- Holds down two 12 V lead batteries on the equipment tray of a mobile care bed, so that they stay put when it rolls over sills or is tipped for transport.
- The batteries stand side by side: together 130 mm wide, 151 mm long and 94 mm high, 4.4 kg in all. Rubber stops on the tray already hold them lengthwise.
- Their terminals rise 6 mm above the top, from 57 mm off the middle of the length.
- Foam tape, 3 mm thick when free, goes between this part and the batteries and should end up about 2 mm thick.
- The tray has M4 nuts 83 mm to each side of the middle.
- A fuse holder, 34 by 16 mm, is stuck on top.
- Damp air, possible leaks. 20 a year.

A single bridge over the middle does the job with two screws. It is a strip of 1.5 mm stainless steel 304, 25 mm wide, laser-cut with its holes and folded four times. Stainless needs no coating in the damp bay.

Inside, it is 131.2 mm wide, 0.6 mm more than the batteries on each side, so it drops over them yet stops them from sliding apart. The inner height is 96 mm. That leaves 2 mm above the batteries and squeezes the 3 mm tape by a third, which takes up their tolerance and keeps them from rattling.

The feet turn outward, with 4.5 mm holes at ±83 mm where a screwdriver reaches them from above. The strip is wider than the fuse holder's 16 mm foot. Its edge stays 44 mm from the terminals, so the bare metal can't bridge them.

CAD program (CadQuery, mm):

```python
"""Battery strap."""

import cadquery as cq

SKIN_T = 1.5
BATTERY = (65, 151, 94)
LINER_T = 2
STRAP_W = 25
STRAP_FOOT = 26


def both(half):
    return -half, half


def strap(half, height):
    side = half + SKIN_T + 0.6
    foot = side + STRAP_FOOT
    top = height + SKIN_T
    line = [(-foot, 0), (-side + SKIN_T, 0), (-side + SKIN_T, height), (side - SKIN_T, height), (side - SKIN_T, 0), (foot, 0)]
    back = [(foot, SKIN_T), (side, SKIN_T), (side, top), (-side, top), (-side, SKIN_T), (-foot, SKIN_T)]
    band = cq.Workplane("XZ").polyline(line + back).close().extrude(STRAP_W / 2, both=True)

    # inside of the bends
    band = (
        band.edges("|Y")
        .edges(cq.selectors.BoxSelector((-side - 1, -STRAP_W, SKIN_T / 2), (side + 1, STRAP_W, height + SKIN_T / 2)))
        .fillet(SKIN_T)
    )
    # outside of the bends
    band = (
        band.edges("|Y")
        .filter(lambda e: abs(e.Center().x) < side + 1 and not SKIN_T / 2 < e.Center().z < height + SKIN_T / 2)
        .fillet(2 * SKIN_T)
    )

    holes = (
        cq.Workplane("XY")
        .pushPoints([(x, 0) for x in both(half + STRAP_FOOT - 8)])
        .circle(4.5 / 2)
        .extrude(SKIN_T)
    )
    return band.cut(holes)


def make_battery_strap():
    return strap(BATTERY[0], BATTERY[2] + LINER_T)


result = make_battery_strap()
```
